A groove runs round a robot's base between body and top plate. Two corner lights fill its front corners; this part shuts the stretch between them. Depths are measured inward from the top plate's front edge, an arc of R1000.

- The groove is 16.5 mm high, from a steel ledge below to the removable top plate.
- The lights' outer faces are 3 mm deep. Their ends are cut square to the arc, 138 mm to each side of the centre line.
- Screw standoffs 7 mm in diameter stand 18 mm deep, 118 mm to each side.
- It carries no load beyond knocks and cleaning.
- Supply 300 a year, to match a painted steel body.

A narrow curved strip is enough here. I cut it from 1.5 mm DC01, the kind of sheet that welds straight to the ledge and takes the body's paint, and roll it to the bow.

Its outer face is 6 mm deep, on R994. The lights then stand 3 mm proud of it, and the standoffs behind stay well clear. A height of 16 mm leaves 0.5 mm below the top plate, so the plate seats on its own supports and not on this edge.

Rolls can't grip the last bit of a strip, so each end keeps a 15 mm straight tail. Over that length the tail leaves the true arc by only 15² / (2 × 994) = 0.11 mm, which can't be seen. The total length is about 274 mm, with a gap of roughly half a millimetre to each light.

CAD program (OpenSCAD, mm):

```openscad
// Front strip. The origin is the middle of its outer face's lower edge, 6 mm behind the top plate's front edge, on top of the ledge; x points forward, z up.

$fn = 96;

SHEET = 1.5;
SHUT_LINE = 0.5;  // each end stops two of these short of LIGHT_Y, measured along the strip
BOW_R = 1000;
GROOVE_H = 16;
GROOVE_INSET = 6;
LIGHT_Y = 138;

r = BOW_R - GROOVE_INSET;
tail = 15;  // the rolls leave a straight tail at each end
angle = (LIGHT_Y - 2 * SHUT_LINE - tail) / r * 180 / PI;

function on_arc(radius, a) = [radius * cos(a) - r, radius * sin(a)];

function tip(radius, s) = on_arc(radius, s * angle) + tail * [-sin(angle), s * cos(angle)];

// One face of the sheet, from tip to tip, towards +y for s = 1 and -y for s = -1
function face_line(radius, s) = [
    tip(radius, -s),
    for (i = [0:$fn]) on_arc(radius, s * angle * (2 * i / $fn - 1)),
    tip(radius, s)
];

module front_strip() {
    linear_extrude(height = GROOVE_H)
        polygon(concat(face_line(r, 1), face_line(r - SHEET, -1)));
}

front_strip();
```
